The front bearings of a router spindle sit in a steel nose, and this fixed part clamps their outer rings against a shoulder behind them and forms the outer half of a dust seal that must not rub. Forward from the front bearing's face, the nose has a 68 mm seat up to 1 mm, a relief to 4 mm, and an M76 x 1.5 thread to its front at 12 mm; the outer ring offers a face from 62 to 66 mm diameter. Inside, parts turn at 18,000 rpm: a ring of 61.4 mm diameter from 0.5 to 3.5 mm, a hub of 50 mm to 9.5 mm, a lip of 57 mm to 12.5 mm, and beyond that a disc of 63 mm. Cutting thrust goes to the shoulder, so the part carries the clamping force only; fine dust is constant, and 3,000 are made a year.

The thread in the steel nose makes the part itself a screw, which clamps the ring evenly all round: M76 x 1.5 over 8 mm, with a 4 mm long nose of 67.5 mm diameter that presses on the outer ring. It is turned from C45, which grows like the steel around it. Thread and clamping face are cut in one chucking, so the face lands square on the bearing.

The bore follows the turning parts in three steps of 62, 50.6 and 57.6 mm, each with a radial gap of 0.3 mm. The lip alone runs at π × 0.057 × 300 = 54 m/s, too fast for rubbing contact. Axial gaps are 0.5 mm, and dust has to change direction at every step.

The front lies flush with the nose at 12 mm. Four 3.5 mm holes for a pin spanner, 4 mm deep, lie on a 69 mm circle. Their inner edges are outside the 63 mm disc, so the spanner reaches them with the disc in place. The part is blackened against rust.

The part in FreeCAD (millimetres):

```python
"""Bearing cover, turned about Z. The front bearing's face lies at z = -29, and forward is toward -z."""

from math import radians, tan
import FreeCAD as App
import Part
from FreeCAD import Vector

FRONT_OD = 68
FRONT_Y = -29
OUTER_ABUT = 62
SEAL_L = 3.5
SEAL_GAP = 0.3
END_GAP = 0.5
EDGE = 0.5
NOSE_Y = -41
COVER_THREAD = 76
COVER_THREAD_L = 8
COVER_PINS = 69
PINS = 4
PIN_D = 3.5
PIN_DEEP = 4
LIP_D = 57
LIP_L = 2.5
FLINGER_HUB = 50


def slope(angle):
    return tan(radians(angle))


def land(d, start, end, first=0, last=0):
    """One diameter of a turned profile, with a chamfer at either end (negative in a bore)."""
    return list(dict.fromkeys([(d - 2 * first, start), (d, start + abs(first)), (d, end - abs(last)), (d - 2 * last, end)]))


def turned(outside, inside):
    points = [Vector(d / 2, 0, z) for d, z in dict.fromkeys(outside + inside[::-1])]
    profile = Part.Face(Part.makePolygon(points + points[:1]))
    return profile.revolve(Vector(0, 0, 0), Vector(0, 0, 1), 360)


def drilled(d, depth, start=0):
    """The profile of a blind hole with the drill's point."""
    return [(d, start), (d, depth), (0, depth + d / 2 / slope(59))]


THREAD_END_Y = NOSE_Y + COVER_THREAD_L
SEAL_Y = FRONT_Y - SEAL_L
COVER_SPIGOT = land(FRONT_OD - 0.5, THREAD_END_Y, FRONT_Y, 0, EDGE)
COVER_MOUTH = land(LIP_D + 2 * SEAL_GAP, NOSE_Y, NOSE_Y + LIP_L + END_GAP)
COVER_BORE = land(FLINGER_HUB + 2 * SEAL_GAP, NOSE_Y + LIP_L + END_GAP, SEAL_Y - END_GAP) + land(OUTER_ABUT, SEAL_Y - END_GAP, FRONT_Y)

cover = turned(land(COVER_THREAD, NOSE_Y, THREAD_END_Y, EDGE, 1) + COVER_SPIGOT, COVER_MOUTH + COVER_BORE)
pin_hole = turned(drilled(PIN_D, PIN_DEEP), [(0, 0)]).translated(Vector(COVER_PINS / 2, 0, NOSE_Y))
for i in range(PINS):
    cover = cover.cut(pin_hole.rotated(Vector(0, 0, 0), Vector(0, 0, 1), i * 360 / PINS))

result = cover
Part.show(result)
```
